On the front pillars of a ducted drone, a gap remains between the duct's fixing eye and the roof plate. This part fills it, so that the duct cannot climb the pillar in a hard landing.

Requirements, measured along the pillar from the top of the eye:
- The roof plate's underside is at 9 mm.
- The pillar is 5 mm in diameter, with 0.3 mm chamfers at its end.
- The eye below is 7.8 mm in diameter.
- It must not rattle or turn under rotor vibration, and must go on and come off by hand pressure or a light press.
- Worst axial load: 60 N, if one landing foot's whole load comes this way.
- Air up to 45 °C.
- 240 a year, with no tooling budget.

A short tube does the job. It is printed upright in PETG, so that the bore comes out round, and then reamed.

A full-length press fit would depend on the printer's accuracy over the whole bore. Instead the bore is 5.4 mm, clear of the pillar, with six ribs 0.9 mm wide in a 3 mm band at each end. The ribs are reamed to 4.95 mm, only 0.05 mm tight, so the sleeve grips at both ends and still presses on. A conical lead-in, 6 mm wide at the mouth, starts it over the pillar from either end.

The outside is 7.2 mm, which leaves a 0.9 mm wall and stays within the eye below. The end faces carry the load on a ring from 6 to 7.2 mm: 60 / 12.4 = 4.8 MPa, low for PETG. The 9 mm length closes the gap.

The part in FreeCAD (millimetres):

```python
"""Front sleeve."""

import FreeCAD as App
import Part
from FreeCAD import Vector

STANDOFF_D, STANDOFF_L = 5, 40
PLATE_Z = 3
PLATE_T = 3
DECK = PLATE_Z + PLATE_T
TOP_Z = DECK + STANDOFF_L
RIM_Z = 37
EYE_BORE = 5.4
SLEEVE_D = 7.2
RIBS, RIB_W, RIB_L, RIB_TIGHT = 6, 0.9, 3, 0.05
RIB_BORE = STANDOFF_D - RIB_TIGHT
LEAD_IN = 0.3
UPPER_L = TOP_Z - RIM_Z


def ribbed_bore(length):
    """The room for a standoff: a bore with a band of ribs and a lead-in at each end."""
    crest, mouth = RIB_BORE / 2, EYE_BORE / 2 + LEAD_IN
    axis = Vector(0, 0, 1)
    step = 360 / RIBS
    ribs = []
    for z in (0, length - RIB_L):
        rib = Part.makeBox(EYE_BORE / 2, RIB_W, RIB_L, Vector(EYE_BORE / 4, -RIB_W / 2, z))
        # half a step round, so that the seams of the cylinders fall between ribs
        ribs += [rib.rotated(Vector(), axis, (i + 0.5) * step) for i in range(RIBS)]
    bore = Part.makeCylinder(EYE_BORE / 2, length).cut(ribs)
    bore = bore.multiFuse([
        Part.makeCylinder(crest, length),
        Part.makeCone(mouth, mouth - 2 * LEAD_IN, 3 * LEAD_IN),
        Part.makeCone(mouth - 2 * LEAD_IN, mouth, 3 * LEAD_IN, Vector(0, 0, length - 3 * LEAD_IN)),
    ]).removeSplitter()
    return bore.rotated(Vector(), axis, step / 2)


bore = ribbed_bore(UPPER_L)
tube = Part.makeCylinder(SLEEVE_D / 2, UPPER_L).cut(bore)

result = tube.removeSplitter()
Part.show(result)
```
